- Grips the lower end of a drone's leg strut between two flat cheeks that carry the skid. Datum: the strut's axis at the height of the bolts.
- Strut: carbon tube, 20 mm outside with a 1 mm wall, ending 14.5 mm below the datum. It may not be drilled.
- Cheeks: inner faces 26 mm apart. They are 35 mm wide from their top, 6 mm above the datum, down to 2.5 mm below it, and from there each edge slopes inward at 30°. Nothing may stick out past them.
- Two M3 bolts cross from cheek to cheek, 13.5 mm either side of the axis.
- The skid, 8 mm thick, crosses 19 mm below the datum.
- A landing on the skid's end tilts the cheeks against the strut with about 21 N m, about the line through both bolts.
- Dry outdoor use; 600 a year.

The tilting load sets the depth. The bore resists 21 N m by pressing on opposite sides of the tube at its two ends, over a lever of about two thirds of its depth. At 15 mm that is 21,000/10 = 2,100 N. At 5 mm it would be 6,300 N, enough to crush a 1 mm carbon wall.

The cheeks reach only 3.5 mm above the body, too little for the extra 10 mm of depth, so it all goes downward, behind the narrowing cheeks. The body is 34 mm wide at the bolts, and its flanks taper at 30° over the lowest 10 mm, which keeps them about 0.5 mm inside the cheeks' edges. It ends 2.5 mm above the skid.

A 0.8 mm slit runs down one side, so that the bolt across it closes the 20 mm bore; the solid side keeps the cheeks 26 mm apart. I estimate 210 MPa at the worst landing, which 6061-T6 bears with a modest margin, still to be tested.

It is sawn from flat bar, reamed, tapered, drilled in a jig, faced and slit.

The model, in CadQuery:

```python
"""Tee clamp. A deep slit collar that keeps the skid square to the strut; the strut's axis is Z, and the bolts lie at z = 0."""

import math
import cadquery as cq

GAP = 26  # between the two cheeks
INNER = GAP / 2
M3_CLOSE = 3.2
TUBE_D = 20
CLAMP_W, CLAMP_PITCH = 34, 27
CLAMP_T = 5
CLAMP_SLIT = 0.8  # one of the two bolts draws it shut
CLAMP_LEAD = 0.3
TEE_CLAMP_T, TEE_TAPER = 15, 30  # the tee's clamp reaches down the strut, behind the flanks of its cheeks
BOLT_SIDES = (-CLAMP_PITCH / 2, CLAMP_PITCH / 2)

half, top = CLAMP_W / 2, CLAMP_T / 2
foot = half - (TEE_CLAMP_T - CLAMP_T) * math.tan(math.radians(TEE_TAPER))

body = (
    cq.Workplane("XZ")
    .polyline([(foot, top - TEE_CLAMP_T), (half, -top), (half, top), (-half, top), (-half, -top), (-foot, top - TEE_CLAMP_T)])
    .close()
    .extrude(INNER, both=True)
    .faces(">Z")
    .workplane(origin=(0, 0, 0))
    .hole(TUBE_D)
    .edges("%CIRCLE")
    .chamfer(CLAMP_LEAD)
)
bolts = (
    cq.Workplane("XZ")
    .pushPoints([(t, 0) for t in BOLT_SIDES])
    .circle(M3_CLOSE / 2)
    .extrude(GAP, both=True)
)
slit = (
    cq.Workplane("XY", origin=(0, 0, top - TEE_CLAMP_T))
    .box(CLAMP_W, CLAMP_SLIT, TEE_CLAMP_T, centered=(False, True, False))
)

result = body.cut(bolts).cut(slit)
```
